Two of the four track rollers on a carriage must be adjustable, so that play against the guide shaft can be taken out. Design the piece between roller and carriage plate.

The plate is 8 mm thick, with a reamed 9 mm hole. Its rear face is the datum. The roller is 24 mm across and 11 mm wide, with a 6 mm bore; its middle lies 11 mm behind the datum. Its inner ring measures 10.5 mm outside, and the outer ring starts right beyond that. The hole is bored 0.5 mm to the side of the roller's nominal axis.

A 6 mm pin passes through roller, your part and plate. An M6 flange nut on the plate's front clamps the stack. The roller must move at least 0.4 mm up and down, set with a common spanner before the nut is tightened. It carries up to 400 N. Lint, no oil; 600 pieces a year.

Turning an off-centre bore moves the roller. With 0.5 mm of eccentricity, matching the hole's offset, the bore lies beside the hole's centre at mid-setting. There a small turn gives the most change in height, and the range is 0.5 mm each way.

The part is turned from 13 mm hexagon bar in free-cutting steel, so the spanner flats come with the stock; only the 6 mm bore needs a jig.

- The spigot is 8.96 mm across, to turn in the reamed hole. Its thinnest wall is 1.48 - 0.5 = 0.98 mm.
- It is 7.6 mm long, 0.4 mm short of the plate's front, so the nut clamps the plate and not the bush.
- The hexagon is 4.5 mm high. A nose of 9 mm, 1 mm high, touches only the roller's inner ring.

Together they stand 5.5 mm behind the plate, which puts the roller's middle at 11 mm.

The model, in CadQuery:

```python
"""Eccentric bush. Turned by its hexagon, it sets a lower roller against the shaft."""

import math

import cadquery as cq

GUIDE_Y = -16
PLATE_T = 8
PLATE_BACK = -27
ROLLER_W = 11
ROLLER_BORE = 6
BUSH_D, BUSH_PLAY, BUSH_FLANGE, BUSH_NOSE, ECCENTRIC = 9, 0.04, 13, 9, 0.5
BUSH_H = GUIDE_Y - ROLLER_W / 2 - PLATE_BACK

shank = (
    cq.Workplane("XY")
    .circle((BUSH_D - BUSH_PLAY) / 2)
    .extrude(0.4 - PLATE_T)
    .faces("<Z")
    .chamfer(0.3)
)
nose = cq.Workplane("XY").circle(BUSH_NOSE / 2).extrude(BUSH_H)

bush = (
    cq.Workplane("XY")
    .polygon(6, BUSH_FLANGE / math.cos(math.pi / 6))
    .extrude(BUSH_H - 1)
    .union(nose)
    .union(shank)
    .faces(">Z")
    .workplane(origin=(-ECCENTRIC, 0, 0))
    .hole(ROLLER_BORE)
)

result = bush
```
